Fitters reach a robot's base plugs through an opening in the side of its square post. Something must close that opening in daily use.

- Opening: 72 mm wide, 66 mm high, corners rounded to 20 mm.
- Four M4 threads around it, ±34 mm across and ±33 mm up and down from its middle.
- The post's face is flat over a width of 80 mm. Plates bound it above and below, 90 mm apart, with welds along them.
- Button-head screws, 7.6 mm across.
- No load beyond a knock; it keeps out fingers and cardboard dust.
- Wiped with disinfectant, and removed only for service.
- 100 a year.

A flat plate is all that is needed. I cut it by laser from 2 mm brushed stainless 304, which stands the disinfectant bare and stays flat between screws only 68 mm apart.

The width is 80 mm, the whole flat of the post, so the edge does not stand off over the rounded corners. The height is 78 mm, which leaves 6 mm to the plate at each end for the welds. The cover then laps the opening by 4 mm at the sides and 6 mm above and below.

The four 4.5 mm holes sit 6 mm in from the edges, so the screw heads stay inside the outline. Corners of 6 mm radius leave no points to catch a cloth. The laser leaves the edges sharp, so they must be deburred all round before the cover is fitted.

CAD program (CadQuery, mm):

```python
"""Hand hole cover."""

import cadquery as cq

CLEAR = {3: 3.4, 4: 4.5, 5: 5.5, 6: 6.6, 8: 9}
SHEET = 2
HAND_COVER = (80, 78)
HAND_SCREWS = [(i * (HAND_COVER[0] / 2 - 6), j * (HAND_COVER[1] / 2 - 6)) for i in (-1, 1) for j in (-1, 1)]

result = (
    cq.Workplane("XY")
    .box(*HAND_COVER, SHEET, centered=(True, True, False))
    .edges("|Z")
    .fillet(6)
    .cut(cq.Workplane("XY").pushPoints(HAND_SCREWS).circle(CLEAR[4] / 2).extrude(SHEET))
)
```
